Floor base of a 205 kg robot arm, 1,500 a year. Datum: floor and vertical swing axis; +x is rearward.

- Floor: eight M24 screws on an 800 circle, 7.5° either side of the diagonals; Ø20 pins at x ±322.
- Top, z 215: reducer with Ø280 x 5 spigot and 18 M16 x 50 screws from below on a 340 circle, 25 clamped. A Ø120 cable tube presses in 24 deep from z 209.
- Rear, x 400: cable box on M8 x 16 screws at y ±165, z 70 and 135. Its cables enter round y 35, z 95.
- A Ø45 pin hangs at radius 295, down to z 205, in front at rest. Stop it at ±170° against 38 kN.
- Extra stops: M12 every 11.25° to ±135°, 590 circle, z 192.
- Marker plate: two M5, 20 apart, at x 381, z 292.
- Blanking screws: one M16 x 20 at x -334 and one at y -334, both at z 166.
- Transport brackets: M12 in the tops of the feet, on the diagonals, 856 and 904 circles.

Tipping moment: 16 kN m at rest, double in motion.

The base must spread a tipping moment from a 340 mm screw circle to an 800 mm one, with cables passing through the middle. A hollow dome on four feet does that. It is sand-cast in ductile iron, because mould and core form the dome, the cable neck and the ring of stop blocks together.

The top flange is 25 mm thick, faced on both sides, and open below for the screws. The feet are 44 mm high with Ø30 holes. At rest, with 16 kN m, the most loaded floor screw takes about 10 kN. In motion, with 32 kN m, it takes 4 x 32,000 / (8 x 0.8) = 20,000 N, so the floor anchors are chosen for 20 kN each. The front guide pin has a reamed hole and the rear one a 28 x 20 slot, so pin spacing may vary.

The stop is a lug, 64 mm long and 52 mm wide, on a plinth at the rear. 38 kN at its top, 70 mm above the plinth, gives 38,000 x 70 / (64 x 52² / 6) = 92 MPa.

The model, in CadQuery:

```python
"""Base."""

import math
import cadquery as cq

STOCK = 3  # on every machined face of a casting
PRINT = 40  # how far a core runs out of its casting
LEAD = 1  # lead-in chamfer
PITCH = {5: 0.8, 12: 1.75, 16: 2}
TAP_DRILL = {5: 4.2, 12: 10.2, 16: 14}
DRILL_POINT = 118


def circle_of(pcd, angles):
    """Points on a bolt circle."""
    return [(pcd / 2 * math.cos(math.radians(a)), pcd / 2 * math.sin(math.radians(a))) for a in angles]


def outline(plane, corners, inset=0):
    """A polygon of anticlockwise corners (u, v) or (u, v, radius), with its sides moved in by `inset`."""
    points, bends = [cq.Vector(*c[:2]) for c in corners], []
    for before, here, after, corner in zip(points[-1:] + points, points, points[1:] + points[:1], corners):
        a, b = (before - here).normalized(), (after - here).normalized()
        half, convex = a.getAngle(b) / 2, math.copysign(1, b.cross(a).z)
        inward = (a + b).normalized()
        here = here + inward * (convex * inset / math.sin(half))
        r = max(corner[2] - convex * inset, 3 if inset else 0) if len(corner) > 2 else 0
        bends.append((here + a * (r / math.tan(half)), here + inward * (r / math.sin(half) - r), here + b * (r / math.tan(half)), r))
    line = plane.moveTo(bends[0][0].x, bends[0][0].y)
    for (_, mid, end, r), (following, *_) in zip(bends, bends[1:] + bends[:1]):
        if r:
            line = line.threePointArc(mid, end)
        if (following - end).Length > 1e-6:
            line = line.lineTo(following.x, following.y)
    return line.close()


def oblong(u0, u1, v0, v1, r=0):
    return [(u, v, r) if r else (u, v) for u, v in ((u0, v0), (u1, v0), (u1, v1), (u0, v1))]


def level(z):
    return cq.Workplane("XY", origin=(0, 0, z))


def pad(corners, start, end, draft=0, edge=0):
    """Extrudes an outline from one level to another, with draft and a rounded far edge."""
    block = outline(level(start), corners).extrude(end - start, taper=draft)
    return block.faces(">Z").edges().fillet(edge) if edge else block


def blend(sections, edge=0):
    """Lofts through (level, corners, inset) sections, with the first section's edge rounded."""
    wires = [outline(level(z), *section).val() for z, *section in sections]
    body = cq.Workplane(obj=cq.Solid.makeLoft(wires, True))
    return body.faces("<Z").edges().fillet(edge) if edge else body


def turn(profile):
    """A solid of revolution from a profile of (radius, height) or (radius, height, corner radius)."""
    return outline(cq.Workplane("XZ"), profile).revolve(360, (0, 0, 0), (0, 1, 0))


def turned(body, angle):
    return body.rotate((0, 0, 0), (0, 0, 1), angle)


def run_in(body, radius, *parts):
    """Fillets the corner that the parts made with each other in the body."""
    old = [edge for part in parts for edge in part.edges().vals()]
    new = cq.Compound.makeCompound(body.edges().vals()).cut(*old).Edges()
    return body.newObject(new).fillet(radius)


def ring(z, d, inner, height):
    return level(z).circle(d / 2).circle(inner / 2).extrude(height)


def bore(z, d, depth, inner, above):
    """The cutter for a bore with a lead-in, from `above` over its face to `depth` under it."""
    r, r0 = d / 2, inner / 2
    return turn([(r0, z - depth), (r, z - depth), (r, z - LEAD), (r + LEAD, z), (r + LEAD, z + above), (r0, z + above)])


def drilled(d, depth, drill, reach):
    """The cutter for a blind hole; `depth` is that of the full size, `reach` that of the drill."""
    tip = reach + drill / 2 / math.tan(math.radians(DRILL_POINT / 2))
    return turn([(0, -tip), (drill / 2, -reach), (drill / 2, -depth), (d / 2, -depth), (d / 2, STOCK), (0, STOCK)])


def tapped(d, depth):
    return drilled(d, depth, TAP_DRILL[d], depth + math.ceil(2.5 * PITCH[d]))


def placed(cutter, plane, points):
    """Copies of a cutter at points of a plane."""
    return plane.pushPoints(points).eachpoint(lambda loc: cutter.val().moved(loc), True)


SPIGOT, SPIGOT_LENGTH = 280, 5
SCREW_COUNT, SCREW_CIRCLE, SCREW_CLEARANCE, SCREW_GRIP = 18, 340, 17.5, 25
BASE_TOP, FOOT_HEIGHT, BASE_WALL = 215, 44, 12
BASE_CEILING = BASE_TOP - SCREW_GRIP
BASE_QUARTER = [(346, 150, 80), (368, 210, 30), (368, 302, 24), (302, 362, 24), (210, 362, 30), (150, 342, 80)]
BASE_PLAN = [*BASE_QUARTER, *[(-x, y, r) for x, y, r in BASE_QUARTER[::-1]], *[(-x, -y, r) for x, y, r in BASE_QUARTER],
             *[(x, -y, r) for x, y, r in BASE_QUARTER[::-1]]]
BASE_DOME = [(492, FOOT_HEIGHT - 6), (438, FOOT_HEIGHT + 6, 12), (368, 136, 28), (270, 166, 16), (250, BASE_TOP + STOCK, 5)]
BASE_VAULT = [(425, 46, 12), (361, 125, 20), (260, 156, 20), (241, 203, 10), (198, 203, 5), (193, BASE_CEILING - STOCK, 3),
              (147, BASE_CEILING - STOCK, 3), (143, 196, 4), (76, 196, 4), (73, 183, 3)]
FOOT_POCKET = [(356, -84, 26), (560, -150, 10), (560, 150, 10), (356, 84, 26)]
FOOT_ANGLES, BLOCK_STEP, BLOCKS_A_SIDE = (45, 135, 225, 315), 11.25, 12
BLOCK_ANGLES, BLOCK_TOP, BLOCK_PCD = [180 + side * k * BLOCK_STEP for k in range(1, BLOCKS_A_SIDE + 1) for side in (-1, 1)], 192, 590
BLOCK_THREADS = circle_of(BLOCK_PCD, BLOCK_ANGLES)
ANCHOR_CIRCLE, ANCHOR_HOLE, ANCHOR_SPREAD = 800, 30, 7.5  # for eight M24 floor screws
ANCHORS = circle_of(ANCHOR_CIRCLE, [a + side * ANCHOR_SPREAD for a in FOOT_ANGLES for side in (-1, 1)])
FOOT_THREADS = [p for pcd in (856, 904) for p in circle_of(pcd, FOOT_ANGLES)]  # for transport brackets
GUIDE_PIN, GUIDE_PIN_AT = 20, 322
STOP_RADIUS_1, STOP_LUG_HALF, STOP_LUG_TOP, STOP_PLINTH = 295, 26, 268, 198
FRONT_RECESS = [(50, oblong(-400, -320, -40, 40, 12)), (175, oblong(-400, -290, -44, 44, 12))]
NECK_END, NECK_HALF, NECK_TOP, CABLE_WINDOW = 400, 190, 176, oblong(-110, 110, 50, 140, 20)
NECK_CEILING, CENTRE_TUBE = NECK_TOP - BASE_WALL - 2, 120
BOX_SCREWS = [(y, z) for y in (-165, 165) for z in (70, 135)]
BLANKING_PAD = 334
MARK_PITCH = 20
BASE_MARK = (381, 0, 292)


def base_skin():
    dome = turn([(0, -STOCK), (BASE_DOME[0][0], -STOCK), *BASE_DOME, (0, BASE_TOP + STOCK)])
    plan = pad(BASE_PLAN, -STOCK, 230, 2)
    skin = run_in(dome.intersect(plan), 8, dome, plan)
    pocket = blend([(FOOT_HEIGHT, FOOT_POCKET), (150, FOOT_POCKET, -10)], 8)
    for angle in FOOT_ANGLES:
        skin = skin.cut(turned(pocket, angle))
    # the ring of blocks; stops that narrow the range of axis 1 are screwed onto their tops
    block = blend([(z, oblong(250, end, -half, half, 5)) for z, end, half in ((136, 336, 17), (BLOCK_TOP + STOCK, 312, 12))])
    skin = skin.union(cq.Workplane().newObject([turned(block, angle).val() for angle in BLOCK_ANGLES]))
    skin = skin.cut(blend(FRONT_RECESS, 6))
    for angle, foot in ((0, 130), (-90, 46)):
        skin = skin.union(turned(pad(oblong(-20, 20, -BLANKING_PAD, -280, 6), foot, 184, 0, 3), angle))
    neck = pad(oblong(250, NECK_END + 8, -NECK_HALF, NECK_HALF, 18), -STOCK, NECK_TOP, 2, 10)
    skin = run_in(skin.union(neck), 10, skin, neck)
    # the stop of axis 1 stands on a plinth, and a web ties it to the post of the sync plate
    skin = skin.union(pad(oblong(240, NECK_END - 4, -84, 84, 24), 160, STOP_PLINTH, 20, 8))
    lug = pad(oblong(STOP_RADIUS_1 - 26, STOP_RADIUS_1 + 38, -STOP_LUG_HALF, STOP_LUG_HALF, 8), STOP_PLINTH - 8, STOP_LUG_TOP, 1.2, 6)
    skin = run_in(skin.union(lug), 6, skin, lug)
    skin = skin.union(pad(oblong(360, NECK_END + 1, -24, 24, 9), 165, BASE_MARK[2] + STOCK, 2))
    return skin.union(pad(oblong(315, 372, -21, 21), 165, 246, 2))


def base_room():
    room = turn([(0, -PRINT), (BASE_VAULT[0][0] + 3, -PRINT), *BASE_VAULT, (0, BASE_VAULT[-1][1])])
    room = room.intersect(pad(oblong(-335, 335, -331, 331, 40), -PRINT, 210, 2))
    foot = outline(level(-PRINT), FOOT_POCKET, -BASE_WALL - 6).extrude(190 + PRINT)
    for angle in FOOT_ANGLES:
        room = room.cut(turned(foot, angle))
    room = (
        room.cut(blend([(-PRINT, oblong(-400, -316, -38, 38, 12), -BASE_WALL - 4), (176, FRONT_RECESS[1][1], -BASE_WALL)]))
        .union(pad(oblong(270, NECK_END - BASE_WALL, -NECK_HALF + 14, NECK_HALF - 14, 16), -PRINT, NECK_CEILING, 1.5, 8))
        .cut(pad(oblong(GUIDE_PIN_AT - 26, NECK_END, -20, 20, 18), -PRINT, 26))
        .union(level(150).circle(CENTRE_TUBE / 2 - STOCK).extrude(BASE_TOP + PRINT - 150))
        .union(outline(cq.Workplane("YZ", origin=(340, 0, 0)), CABLE_WINDOW).extrude(NECK_END + 1 - 340))
        .union(pad(oblong(NECK_END, NECK_END + PRINT, -NECK_HALF - 20, NECK_HALF + 20), -PRINT, 310))
    )
    arch = [(-215, -PRINT), (215, -PRINT), (205, -STOCK), (150, 14, 60), (-150, 14, 60), (-205, -STOCK)]
    for side in (-1, 1):  # the sides are arched between the feet
        room = room.union(outline(cq.Workplane("XZ", origin=(0, side * 280, 0)), arch).extrude(-side * 105))
    return room.union(level(-PRINT).pushPoints(ANCHORS).circle(ANCHOR_HOLE / 2).extrude(PRINT + FOOT_HEIGHT + 20))


casting = base_skin().cut(base_room())

# milled and turned faces
above = STOCK + 1
casting = (
    casting
    # soles
    .cut(cq.Workplane(origin=(20, 0, -above)).rect(790, 740).extrude(above).edges("|Z").fillet(63 / 2))
    # rear guide slot
    .cut(cq.Workplane(origin=(GUIDE_PIN_AT, 0, -1)).slot2D(GUIDE_PIN + 8, GUIDE_PIN).extrude(17))
    # screw seats
    .cut(ring(BASE_CEILING - above, 410, 270, above))
    # reducer face and pilot
    .cut(ring(BASE_TOP, 520, 260, above))
    .cut(bore(BASE_TOP, SPIGOT, SPIGOT_LENGTH + 1, 90, above))
    # tube seat
    .cut(bore(BASE_TOP - SPIGOT_LENGTH - 1, CENTRE_TUBE, 28, 70, 1))
    # mark pad
    .cut(cq.Workplane(origin=BASE_MARK).circle(35).extrude(above))
    # block tops
    .cut(placed(cq.Workplane().circle(34).extrude(above), level(BLOCK_TOP), BLOCK_THREADS))
)

# holes
under = cq.Workplane(cq.Plane((0, 0, 0), (1, 0, 0), (0, 0, -1)))
casting = (
    casting
    # front guide pin
    .cut(placed(drilled(GUIDE_PIN, 16, GUIDE_PIN - 0.3, 18), under, [(-GUIDE_PIN_AT, 0)]))
    # threads for extra stops
    .cut(placed(tapped(12, 16), level(BLOCK_TOP), BLOCK_THREADS))
    # foot threads
    .cut(placed(tapped(12, 20), level(FOOT_HEIGHT), FOOT_THREADS))
    # reducer screws
    .cut(
        level(BASE_CEILING - STOCK)
        .polarArray(SCREW_CIRCLE / 2, 180 / SCREW_COUNT, 360, SCREW_COUNT)
        .circle(SCREW_CLEARANCE / 2)
        .extrude(SCREW_GRIP + 2 * STOCK)
    )
    # mark screws
    .cut(placed(tapped(5, 11), cq.Workplane(origin=BASE_MARK), [(0, -MARK_PITCH / 2), (0, MARK_PITCH / 2)]))
    # box screws
    .cut(cq.Workplane("YZ", origin=(NECK_END - 19, 0, 0)).pushPoints(BOX_SCREWS).circle(4).extrude(19 + STOCK))
    # blanking screws
    .cut(placed(tapped(16, 24), cq.Workplane("XZ", origin=(0, -BLANKING_PAD, 166)), [(0, 0)]))
    .cut(placed(tapped(16, 24), cq.Workplane("ZY", origin=(-BLANKING_PAD, 0, 166)), [(0, 0)]))
)

result = casting
```
